A 16 mm shaft slides 20 mm up and down through the floor of a vacuum chamber. We need the removable housing for its seal, serviced from above. z = 0 is the floor's top.

The floor has a 26 H7 bore with a 1 mm lead. From below, a guide's spigot fills it up to z = −14.2. The seal is a U-cup 16 × 22 × 5 that wants a groove 6 long; an O-ring 22 × 2 seals the bore. M4 threads lie 19 mm either side of the axis, along y. In x, a block 12 high begins 15 mm from the axis.

A wiper with a 26 mm flange sits on top, at z = 12, held down by a spring of 101 to 137 N. Air below pushes up with 95 kPa. Spilt electrolyte may stand on the floor. 240 a year.

Spills decide the upper end: a neck 26 across lifts the shaft's mouth and its wiper 12 above the floor. The rest follows from taking the seal out upwards. The U-cup sits in a pocket 22 × 6, open at the bottom of the spigot, and the guide's end 0.2 below keeps it in. No split groove or clip is needed.

The spigot is 25.97 across and 14 long. Its O-ring groove has a root of 22.8, which squeezes the cord by 0.4, or 20%. It lies above the pocket, so neither thins the wall of the other. The bore of 16.5 leaves guiding to the guide.

The flange is 48 × 5 with two 4.5 holes. Flats 29 apart leave 0.5 to the block. Air lifts it with some 50 N at most, less than the spring's push.

All is turned from 6061 bar; flats and holes are milled.

The part in CadQuery (millimetres):

```python
"""Shaft gland. Its flange seats on the chamber's floor at z = 0. The U-cup lies in its spigot, and comes off over the shaft's top with it."""

import cadquery as cq

BOTH = (-1, 1)
CLEAR = {3: 3.4, 4: 4.5, 5: 5.5, 6: 6.6, 8: 9}  # ISO 273, medium
SHAFT_HOLE = 16.5
SHAFT_GLAND_D = 26
SHAFT_GLAND_UP = 12
SHAFT_GLAND_DOWN = 14
SHAFT_GLAND_FLANGE, SHAFT_GLAND_FLATS, SHAFT_GLAND_T, SHAFT_GLAND_HOLES = 48, 29, 5, [(0, s * 19) for s in BOTH]
SHAFT_GLAND_GROOVE = (22.8, 2.7)
SHAFT_GLAND_RING_DOWN = 4
CUP_D = 22
CUP_GROOVE = 6
SPIGOT_D = SHAFT_GLAND_D - 0.03


def turned(*points):
    """The outline (diameter, z), revolved about z."""
    outline = cq.Workplane("XZ").polyline([(d / 2, z) for d, z in points]).close()
    return outline.revolve(360, (0, 0, 0), (0, 1, 0))


root, width = SHAFT_GLAND_GROOVE
low, high = (s * width / 2 - SHAFT_GLAND_RING_DOWN for s in BOTH)
gland = turned((SHAFT_HOLE, -SHAFT_GLAND_DOWN), (SPIGOT_D, -SHAFT_GLAND_DOWN), (SPIGOT_D, low), (root, low), (root, high), (SPIGOT_D, high), (SPIGOT_D, 0),
               (SHAFT_GLAND_FLANGE, 0), (SHAFT_GLAND_FLANGE, SHAFT_GLAND_T), (SHAFT_GLAND_D, SHAFT_GLAND_T), (SHAFT_GLAND_D, SHAFT_GLAND_UP),
               (SHAFT_HOLE, SHAFT_GLAND_UP))
cup = cq.Workplane("XY", origin=(0, 0, -SHAFT_GLAND_DOWN)).circle(CUP_D / 2).extrude(CUP_GROOVE)
gland = gland.cut(cup).faces("<Z").edges().chamfer(0.5)

spanner_flats = (
    cq.Workplane("XY")
    .pushPoints([(s * SHAFT_GLAND_FLATS, 0) for s in BOTH])
    .rect(SHAFT_GLAND_FLATS, 2 * SHAFT_GLAND_FLATS)
    .extrude(SHAFT_GLAND_T)
)
gland = gland.cut(spanner_flats)  # to clear the block beside it

holes = cq.Workplane("XY").pushPoints(SHAFT_GLAND_HOLES).circle(CLEAR[4] / 2).extrude(SHAFT_GLAND_T)
result = gland.cut(holes)
```
